A robot's turntable rises 60 mm out of a round opening in its cover. This guard travels with it and keeps fingers away from the gear ring. Heights are from the tops of the carrier's lugs, radii from the turntable's axis.

- Lugs: four, with M4 threads on a 356 mm circle at 0, 105, 200 and 285°.
- Gear ring: 385 mm outside, from +12 to +30 mm. A turning plate lies at +34.
- Turning drive: at radius 213.75, 44°, up to 84 mm wide. Above the lugs it has its own guard on the side away from the ring.
- Cover's opening: radius 201, and radius 48 round the drive. The cover's rear half, toward 90°, tips with the hinged chassis: there the 201 mm circle is centred 14 mm further back, and the drive's opening is drawn out by 14 mm forward and back. The opening's edge is at +21 lowered and -39 raised; the skirt must never leave it.
- Knocks by hand only.
- 1,200 a year.

A thin closed hoop with a bulge suits moulding, and PC-ABS takes knocks. The hoop is 389 mm inside, 2 mm clear of the gear ring. With a 2.8 mm wall it stays 3.7 mm inside the cover's opening at the front and sides, and the bulge 2.7 mm on its side toward 0°. At the back, where the cover needs room to tip, the gap grows to 17.7 mm, and behind the bulge to 16.7 mm. A finger fits in at both places, but to reach the teeth it would have to turn under the skirt's lower edge and come up 62 mm inside.

The lower edge is at -50 mm. With the turntable raised it is still 11 mm below the opening's edge, so it never has to find its way back in. The upper edge at +30 covers the teeth and stays 4 mm under the plate.

An 85 mm wide bulge passes round the turning drive. Its outer half ends at lug height, because the drive's own guard closes that place above.

The mould parts at the lugs' level, and the wall tapers by 0.6° both ways from there. A 2.8 mm rim at the same level stiffens the hoop and widens into four tabs with 4.5 mm holes, which lie on the lugs.

The model, in CadQuery:

```python
"""Lift skirt. Its mould parts at the tabs, which lie on the carrier's lugs. Above them the pinion's guard stands in for the bulge.
Here z = 0 is the floor under the lowered robot, so the lugs' tops lie at z = 254."""

import math
import cadquery as cq

STROKE = 60
LEAST_DRAFT = 0.6
SHROUD_TOP = 275
PLATE_CIRCLE = 356
LIFT_SKIRT_OVERLAP = 11
LIFT_SKIRT_BORE, LIFT_SKIRT_BULGE, LIFT_SKIRT_WALL, LIFT_SKIRT_RIM = 389, 85, 2.8, 376
LIFT_SKIRT_Z = (SHROUD_TOP - STROKE - LIFT_SKIRT_OVERLAP, 284)
LIFT_SKIRT_LUGS, LIFT_SKIRT_LUG_D = (0, 105, 200, 285), 18
MODULE = 2.5
RING_TEETH = 152
PINION_TEETH = 19
PINION_ANGLE = 44
TURN_PAD_TOP = 254
CLEARANCE = {3: 3.4, 4: 4.5, 5: 5.5, 6: 6.6, 8: 9}


def polar(radius, degrees):
    return radius * math.cos(math.radians(degrees)), radius * math.sin(math.radians(degrees))


LIFT_SKIRT_BOLTS = [polar(PLATE_CIRCLE / 2, angle) for angle in LIFT_SKIRT_LUGS]
PINION_REACH = MODULE * (RING_TEETH + PINION_TEETH) / 2

# x points from the ring's centre to the pinion
PINION_PLANE = cq.Plane(origin=(0, 0, TURN_PAD_TOP), xDir=(*polar(1, PINION_ANGLE), 0), normal=(0, 0, 1))


def around(grow, reach):
    """The skirt's outline around the ring, open towards the pinion, its sides drawn out to reach."""
    r = LIFT_SKIRT_BORE / 2 + grow
    h = LIFT_SKIRT_BULGE / 2 + grow
    corner = 5 - grow
    cx, cy = math.sqrt((r + corner) ** 2 - (h + corner) ** 2), h + corner
    x, y = cx * r / (r + corner), cy * r / (r + corner)
    return (
        cq.Workplane(PINION_PLANE)
        .moveTo(reach, h)
        .lineTo(cx, h)
        .tangentArcPoint((x, y), relative=False)
        .threePointArc((-r, 0), (x, -y))
        .tangentArcPoint((cx, -h), relative=False)
        .lineTo(reach, -h)
    )


def lift_skirt_plan(grow, reach=PINION_REACH):
    h = LIFT_SKIRT_BULGE / 2 + grow
    return around(grow, reach).threePointArc((reach + h, 0), (reach, h)).close()


wall = LIFT_SKIRT_WALL

depth = LIFT_SKIRT_Z[0] - TURN_PAD_TOP
hoop = lift_skirt_plan(wall).extrude(depth, taper=LEAST_DRAFT).cut(
    lift_skirt_plan(0).extrude(depth, taper=-LEAST_DRAFT)
)

# the fence ends at the pinion's axis, so its bore runs on past there
height = LIFT_SKIRT_Z[1] - TURN_PAD_TOP
fence = around(wall, PINION_REACH).close().extrude(height, taper=LEAST_DRAFT).cut(
    lift_skirt_plan(0, PINION_REACH + 10).extrude(height, taper=-LEAST_DRAFT)
)

gap = LIFT_SKIRT_BULGE + 4 * wall
rim = (
    cq.Workplane("XY", origin=(0, 0, TURN_PAD_TOP))
    .circle(LIFT_SKIRT_BORE / 2 + wall / 2)
    .circle(LIFT_SKIRT_RIM / 2)
    .extrude(wall)
    .cut(cq.Workplane(PINION_PLANE).center(PINION_REACH - 25, 0).slot2D(50 + gap, gap).extrude(wall))
)
tab = (
    cq.Workplane("XY")
    .box(22, LIFT_SKIRT_LUG_D, wall, centered=(True, True, False))
    .edges("|Z")
    .fillet(3)
    .translate((PLATE_CIRCLE / 2 + 3, 0, TURN_PAD_TOP))
)
for angle in LIFT_SKIRT_LUGS:
    rim = rim.union(tab.rotate((0, 0, 0), (0, 0, 1), angle))
rim = rim.cut(
    cq.Workplane("XY", origin=(0, 0, TURN_PAD_TOP))
    .pushPoints(LIFT_SKIRT_BOLTS)
    .circle(CLEARANCE[4] / 2)
    .extrude(wall)
)

result = hoop.union(fence).union(rim)
```
